Under a wall lamp hangs a rigid tube that covers the cord, 12.7 mm outside and 11.7 mm inside. We need the fitting that closes its lower end and carries a screw-on ferrule.

Measure down from the ferrule's upper rim. The ferrule is 13.3 mm across, with an M10 × 1 thread 9 mm deep that starts right at the rim. A nylon cord bushing lies loose in it, with its upper face at 7 mm; tightening the ferrule should trap it. The cord is 6.4 mm thick and must slide through freely during assembly.

The ferrule is where a vacuum cleaner strikes: 30 N sideways, up to 12.5 mm below the rim. The joint with the tube should look neat, and it gets bright plating along with the tube. 3,000 a year.

The cord sets the bore at 7 mm and the ferrule sets the thread at M10 × 1, so the wall between them is what needs watching. Where the thread runs out I turn a relief, 8.6 mm in diameter and 1.6 mm wide, so that the ferrule can screw right home. It leaves 0.8 mm of wall. The blow there is at most 30 N × 12.5 mm = 0.38 N m, about 11 MPa, so plain S355 does.

The threaded end projects 7 mm from the collar, just enough to reach the bushing and hold it down when the ferrule is tight. A 0.7 mm chamfer starts the thread.

The collar is 12.7 mm across, flush with the tube, and 1 mm thick; the ferrule seats against it. Above it an 11.6 mm spigot goes 8 mm into the tube, with 0.1 mm for the braze. It is turned from bar; the thread is masked for plating.

The mains cord is pulled across both mouths of the bore, and sharp edges there could cut its sheath. Each has a 0.3 mm chamfer; at the threaded end that still leaves a rim 0.5 mm wide to bear on the bushing.

CAD program (CadQuery, mm):

```python
"""Ferrule nipple, drawn upside down: the threaded end points up.

z = 0 is the collar's face against the tube; the ferrule's rim seats at z = 1.
"""

import cadquery as cq

THREAD = 10
RELIEF_D = 8.6
RELIEF_W = 1.6
STUD_CHAMFER = 0.7
CORD_WAY = 7
BRAZE_GAP = 0.1
EDGE = 0.3
TUBE_D = 12.7
COLLAR_L = 1
COVER_WALL, COVER_SPIGOT_L = 0.5, 8
FERRULE_STUD_L = 7
COVER_SPIGOT = TUBE_D - 2 * COVER_WALL - BRAZE_GAP

nipple = (
    cq.Workplane("XY", origin=(0, 0, -COVER_SPIGOT_L))
    .circle(COVER_SPIGOT / 2)
    .extrude(COVER_SPIGOT_L)
    .faces(">Z")
    .workplane()
    .circle(TUBE_D / 2)
    .extrude(COLLAR_L)
    .faces(">Z")
    .workplane()
    .circle(RELIEF_D / 2)
    .extrude(RELIEF_W)
    .faces(">Z")
    .workplane()
    .circle(THREAD / 2)
    .extrude(FERRULE_STUD_L - RELIEF_W)
    .faces("<Z")
    .edges()
    .chamfer(EDGE)
    .faces(">Z")
    .edges()
    .chamfer(STUD_CHAMFER)
    .faces(">Z")
    .workplane()
    .hole(CORD_WAY)
    # The bore's two mouths, which the cord is pulled across
    .edges(cq.selectors.RadiusNthSelector(0))
    .chamfer(EDGE)
)

result = nipple
```
